Background: a small drawer is pulled open by a swinging handle that hangs between two posts on its front.

Requirements, from the pivot axis and the middle of the drawer:
- The posts are 8 mm across and stand 23 mm either side of the middle. Each has a 4.5 mm cross hole on the pivot axis, and they can be fitted over the handle's ends before they are fixed to the drawer.
- The axis is 8 mm in front of the plate behind it.
- A keyhole in the middle reaches from 6.5 mm above the axis to 8 mm below it. The key must turn with the handle hanging.
- The drawer front ends 66 mm below the axis.
- Two fingers must find room inside the loop.
- The handle falls back by its own weight.
- It takes a pull of 100 N at the middle of its grip.
- It is used indoors and touched daily; 200 are made a year.

A 100 N pull at the middle of the grip puts 50 N on each post. With the lever taken to the post's outer face, the moment is 50 x 27 = 1350 N·mm. In 3.5 mm wire that is about 321 MPa, which drawn brass takes but soft brass would not. So I bend the handle cold from drawn C260 wire, then tumble and bronze it.

The wire has 1 mm of play in the 4.5 mm holes and drops freely. Its ends turn inward through the posts and stop 18.5 mm from the middle, just past them, which leaves 37 mm between them for the key.

The loop's centre line hangs 24 mm below the axis, well under the keyhole, and the whole handle is about 66 mm wide. The ears are bent to a 5.5 mm radius, over one wire diameter on the inside. The grip's corners have a 32 mm radius, so the bottom is almost one continuous curve for the fingers.

The model, in OpenSCAD:

```openscad
// Bail.

$fn = 96;

PULL_X = 23;
BAIL_D = 3.5;
BAIL_EYE = 4.5;
BAIL_X = 36;
BAIL_FOOT = [20, -24];
BAIL_EAR_R = 5.5;
BAIL_FOOT_R = 32;

function unit(v) = v / norm(v);

function heading(from, to) = atan2(to.y - from.y, to.x - from.x);

// The centre line of a bent wire or strip, as a list of [x, y, heading].
function bent(corners, radii, steps = $fn / 2) =
    let (last = len(corners) - 1)
    [
        [corners[0].x, corners[0].y, heading(corners[0], corners[1])],
        for (i = [1 : last - 1])
            let (
                corner = corners[i],
                r = radii[i - 1],
                u = unit(corners[i - 1] - corner),
                v = unit(corners[i + 1] - corner),
                half = acos(u * v) / 2,
                centre = corner + unit(u + v) * r / sin(half),
                side = sign(cross(-u, v)),
                start = heading(corners[i - 1], corner),
                turn = side * (180 - 2 * half)
            )
            for (k = [0 : steps])
                let (h = start + turn * k / steps)
                [centre.x + side * r * sin(h), centre.y - side * r * cos(h), h],
        [corners[last].x, corners[last].y, heading(corners[last - 1], corners[last])]
    ];

// The corners of a symmetric line, from those of its right half.
function mirrored(right) = [
    for (i = [len(right) - 1 : -1 : 0]) [-right[i].x, right[i].y],
    for (p = right) p
];

function bail_line() = bent(
    mirrored([BAIL_FOOT, [BAIL_X, 0], [PULL_X - BAIL_EYE, 0]]),
    [BAIL_EAR_R, BAIL_FOOT_R, BAIL_FOOT_R, BAIL_EAR_R]
);

// A round wire of diameter d along a centre line.
module wire(line, d) {
    n = $fn;
    last = len(line) - 1;
    points = [
        for (p = line, j = [0 : n - 1])
            let (a = 360 * j / n, out = d / 2 * cos(a))
            [p.x - out * sin(p.z), p.y + out * cos(p.z), d / 2 * sin(a)]
    ];
    faces = [
        [for (j = [0 : n - 1]) j],
        for (i = [0 : last - 1], j = [0 : n - 1])
            let (k = (j + 1) % n)
            [i * n + j, (i + 1) * n + j, (i + 1) * n + k, i * n + k],
        [for (j = [n - 1 : -1 : 0]) last * n + j]
    ];
    polyhedron(points = points, faces = faces, convexity = 4);
}

wire(bail_line(), BAIL_D);
```
